- Stiffens a copper-alloy contact finger that carries current in the hinge of an outdoor fuse. Each fuse has two fingers with one leaf each, so 40,000 a year.
- Datum: the hinge's pivot axis, with the fuse closed.
- Finger: 12 mm wide and 1.2 mm thick. It lies under a flange 30 mm above the pivot, turns down with a 6 mm inner radius, and hangs with its front face 14 mm behind the pivot, to 3 mm below pivot height. The leaf goes on its inner side.
- Rivets: two of 3 mm, 41 and 31 mm behind the pivot, shared with the finger.
- A round cam presses on the finger 3 mm above pivot height. Finger and leaf together should give about 58 N, and follow the cam as it turns away.
- Sideways, the finger's centre is 20.5 mm from the middle of the hinge. A fixed track begins at 27 mm.
- The leaf carries no current that matters. Damp, -40 to +40 °C.

The finger is chosen for conductivity; the leaf only has to push. Steel is stiffer than copper alloy, so a thin leaf does a lot: 0.8³ x 190 = 97 against 1.2³ x 128 = 221 for the finger, or over 40 % more stiffness for 0.8 mm of strip.

Its share is then about 30 % of 58 N, or 17.5 N, acting 25 mm below the flange run. Across a rivet hole that gives 17.5 x 25.4 / (8.8 x 0.8² / 6) = 474 MPa. Soft stainless would stay bent; spring-hard 301 returns, and does not rust.

The leaf follows the finger's inside. Its bend is 6 mm on the outer face, so the two nest without a gap. It ends at pivot height, 3 mm past the point where the cam presses, so it backs the finger right at the contact. At 12 mm wide it stays 0.5 mm off the track.

The leaf is bent through 83°, and the model shows it free. With a bend of 90° it would touch the finger in the closed fuse but push with 0 N, not 17.5 N. That force takes about 2.5 mm of deflection at the cam's height, and the smaller bend sets the free leaf that much further forward. The finger needs the same for its own 40 N: about 2.8 mm, or a bend of 82°, which is asked of its designer.

It is pierced, blanked and bent in a press, and shares the finger's two rivets.

The model, in CadQuery:

```python
"""Backup leaf, in its free shape. The origin is on the pivot axis, at the middle of the leaf's width."""

import cadquery as cq

MID_Z, HALF_LENGTH = 225.5, 169.5  # height of the insulator's middle in the whole fuse, and from there down to the flange's underside
LOW_Z = MID_Z - HALF_LENGTH
RIVET_PLAY = 0.2
PIVOT = cq.Vector(131, 0, 26)
DECK_Z = LOW_Z - PIVOT.z
CAM = (-4, 3)
CAM_R = 10
FINGER_W = 12
FINGER_T = 1.2
FINGER_BACK = -47
FINGER_RIVETS = (-41, -31)
LEAF_T = 0.8
LEAF_BEND = 83  # degrees; the cam presses the leg back upright, which loads the leaf


def bent_strip(corners, t, width, corner_r, bend):
    """A strip whose middle line lies in XZ, with rounded corners at its ends."""
    (back, level), (x, _, bend_r), (_, tip) = corners
    leg = cq.Plane.XZ().rotated((0, 0, -bend)).xDir  # the way the strip runs after the bend
    end_x, end_z = x - bend_r - bend_r * leg.z, level - bend_r + bend_r * leg.x  # where the bend ends
    path = (
        cq.Workplane("XZ")
        .moveTo(back, level)
        .lineTo(x - bend_r, level)
        .tangentArcPoint((end_x, end_z), relative=False)
        .lineTo(end_x + (tip - end_z) * leg.x / leg.z, tip)
    )
    return (
        cq.Workplane("YZ", origin=(back, 0, level))
        .rect(width, t)
        .sweep(path)
        .faces("<X or <Z")
        .edges("not |Y")
        .fillet(corner_r)
    )


inset = FINGER_T
t = LEAF_T
tip = CAM[1] - 3

depth = inset + t / 2
x, level = CAM[0] - CAM_R - depth, DECK_Z - depth
strip = bent_strip([(FINGER_BACK, level), (x, level, 7.2 - depth), (x, tip)], t, FINGER_W, 2, LEAF_BEND)

result = (
    strip.copyWorkplane(cq.Workplane("XY", origin=(0, 0, DECK_Z)))
    .pushPoints([(x, 0) for x in FINGER_RIVETS])
    .hole(3 + RIVET_PLAY)
)
```
